This part carries the shoulder motor of a large robot on its reducer and closes the reducer's oil space; 600 are made a year. Measured outward from the reducer's flange face, the reducer's round case, 380 mm across, stands out 30 mm, and 24 M12 screws on a 414 mm circle run on through the new part to clamp everything to the frame. The motor's face lies at 62 mm, on the same axis, with a 114.3 mm spigot and four M12 screws on a 200 mm circle. It weighs 33 kg, is 360 mm long, lies level and gives 68 N·m at peak. Oil is filled at the top and drained at the bottom. The reducer's flange and the motor's each bring an O-ring in a groove of their own, 390 × 3 mm and 117 × 2 mm, which seals on a plain flat face of the new part.

The loads are small: the overhung motor makes 33 × 9.81 × 0.18 = 58 N·m. What matters is that two spigots lie on one axis and that the oil stays in. A shallow dish does this, and I sand-cast it in ductile iron round a core, since turning it from solid would cut away most of a 450 mm disc.

The 380 mm seat is bored 31 mm deep, so the case ends 1 mm short of its floor. The motor's seat is bored right through into the oil space. The wall round the motor's raised pad is 15 mm thick. The rim is spot-faced to 15 mm under each of the 24 screw heads. The motor's threads are 20 mm deep, and their drilled ends stop about 2 mm short of the cored room, so no oil creeps along them. Two M12 × 1.5 plugs sit at 160 mm radius, top and bottom.

CAD program (FreeCAD, mm):

```python
"""Motor flange."""

import math
import FreeCAD as App
import Part
from FreeCAD import Vector


def ring(r, count, start=0.0):
    angles = [math.radians(start + 360 * k / count) for k in range(count)]
    return [Vector(r * math.cos(a), r * math.sin(a), 0) for a in angles]


STOCK = 4  # on cast faces that are machined
LEAD_IN = 0.8
PLUG = (12, 1.5)  # oil plugs, DIN 908

# axes 1 to 3
LARGE_SPIGOT = 114.3
LARGE_CIRCLE = 200

# axes 2 and 3
RV2_CASE = 190  # radii
RV2_CIRCLE = 207
RV2_SCREWS = 24

MOTOR2_FACE = 62


def spun(points):
    """A half section (r, level) or (r, level, corner radius) revolved about the Z axis."""
    corners = []
    edges = []
    for i, point in enumerate(points):
        p = Vector(point[0], 0, point[1])
        if len(point) == 2:
            corners.append((p, p))
            continue
        before, after = points[i - 1], points[(i + 1) % len(points)]
        a = (Vector(before[0], 0, before[1]) - p).normalize()
        b = (Vector(after[0], 0, after[1]) - p).normalize()
        half = a.getAngle(b) / 2
        reach = point[2] / math.tan(half)
        middle = p + (a + b).normalize() * (point[2] / math.sin(half) - point[2])
        corners.append((p + a * reach, p + b * reach))
        edges.append((i, Part.Arc(p + a * reach, middle, p + b * reach).toShape()))
    arcs = dict(edges)
    outline = []
    for i, (start, end) in enumerate(corners):
        if i in arcs:
            outline.append(arcs[i])
        outline.append(Part.LineSegment(end, corners[(i + 1) % len(corners)][0]).toShape())
    return Part.Face(Part.Wire(outline)).revolve(Vector(0, 0, 0), Vector(0, 0, 1), 360)


def drilled(places, d, start, end):
    """A pattern of round holes from one level up to another."""
    return [Part.makeCylinder(d / 2, end - start, at + Vector(0, 0, start)) for at in places]


def motor_flange_casting():
    outside = spun([(0, -STOCK), (226, -STOCK), (225, 18, 4), (206, 19, 4), (203, 48, 10), (131, 48, 5),
                    (128, MOTOR2_FACE + STOCK), (0, MOTOR2_FACE + STOCK)])
    hollow = spun([(0, -10), (186, -10), (184, 33, 4), (53, 33), (51, 80), (0, 80)])
    return outside.cut(hollow)


# joint face and motor face
faces = [
    Part.makeCylinder(234, STOCK + 0.5, Vector(0, 0, -STOCK - 0.5)),
    Part.makeCylinder(136, STOCK + 0.5, Vector(0, 0, MOTOR2_FACE)),
]

# case seat
case_seat = spun([(0, -0.5), (RV2_CASE + LEAD_IN + 0.5, -0.5), (RV2_CASE, LEAD_IN), (RV2_CASE, 31), (0, 31)])

# motor seat
r = LARGE_SPIGOT / 2
motor_seat = spun([(0, 31), (r, 31), (r, MOTOR2_FACE - LEAD_IN), (r + LEAD_IN + 0.5, MOTOR2_FACE + 0.5),
                   (0, MOTOR2_FACE + 0.5)])

# motor screws, M12
core = 10.3 / 2
deep = MOTOR2_FACE - 20 - 2 * 1.75
motor_screw = spun([(0, deep - 0.6 * core), (core, deep), (core, MOTOR2_FACE - 20), (6, MOTOR2_FACE - 20),
                    (6, MOTOR2_FACE + 1), (0, MOTOR2_FACE + 1)])
holes = [motor_screw.translated(at) for at in ring(LARGE_CIRCLE / 2, 4, 45)]

# case screws and screw seats
holes += drilled(ring(RV2_CIRCLE, RV2_SCREWS), 13.5, -1, 24)
holes += drilled(ring(RV2_CIRCLE, RV2_SCREWS), 20, 48 - 33, 48)

# oil plug seats and oil plugs
holes += drilled(ring(160, 2, 90), 22, 46, 50)
holes += drilled(ring(160, 2, 90), PLUG[0], 46 - 18, 47)

result = motor_flange_casting()
for tool in faces + [case_seat, motor_seat] + holes:
    result = result.cut(tool)
result = result.removeSplitter()
Part.show(result)
```
